The main barrel of a silicon crystal furnace has two shells with cooling water between them. This is the inner shell, which faces the hot zone. Datum: the vertical axis and the top of the lower flange.

- Flanges: 304L rings with a 560 mm bore at both ends, 540 mm apart. The joints must be vacuum tight.
- Inside: insulation 545 mm across.
- Outside: a jacket with a 602 mm bore. The water needs a gap of at least 14 mm.
- Pyrometer port: a 28 mm tube passes through radially, 221 mm up, 75 degrees from the x axis.
- Pressure: vacuum inside and water at 3 bar outside, 4 bar inward together.
- Heat: up to 30 kW to the water.
- Inside it meets argon and silicon monoxide, and is wiped clean between runs.
- 20 a year.

This shell must hold 4 bar from outside, pass heat, and be clean and weldable to 304L flanges. It is therefore 304L sheet, rolled and seam welded, then electropolished with the barrel. Twenty a year would not pay for a formed or cast shell.

The bore is 560 mm, flush with the flanges. The wall is 6 mm, which leaves 15 mm for the water. In the plain wall the pressure gives 0.4 x 283 / 6 = 19 MPa. The edge of the port's hole may see three times that, still under 60 MPa.

Inward pressure can also buckle a shell. For a true cylinder, 2.6 x 193,000 x (6/566)^2.5 / (540/566) gives 6 MPa, fifteen times the load. That leaves room for the error of a rolled shape.

A thicker wall would run hotter. If all 30 kW passed through this shell's 0.96 m², 6 mm of stainless would already cost about 13 K.

The only opening is the 28 mm hole for the pyrometer's tube.

The model, in CadQuery:

```python
"""Main wall."""

import cadquery as cq

FLANGE_T = 22
JACKET_D = 610
BORE = 560
WALL = 6
WALL_D = BORE + 2 * WALL
MAIN_Z = 1267
COVER_Z = 1851
PYRO_ANGLE = 75
PYRO_Z = 1510

MAIN_H = COVER_Z - MAIN_Z - 2 * FLANGE_T
KF = {16: (30, 17.2, 20), 25: (40, 26.2, 28)}  # ISO 2861: outside, recess, tube

pyro_port = (
    cq.Workplane("YZ", origin=(JACKET_D / 2, 0, PYRO_Z - MAIN_Z - FLANGE_T))
    .circle(KF[25][2] / 2)
    .extrude(40, both=True)
    .rotate((0, 0, 0), (0, 0, 1), PYRO_ANGLE)
)

result = (
    cq.Workplane("XY")
    .circle(WALL_D / 2)
    .circle(BORE / 2)
    .extrude(MAIN_H)
    .cut(pyro_port)
)
```
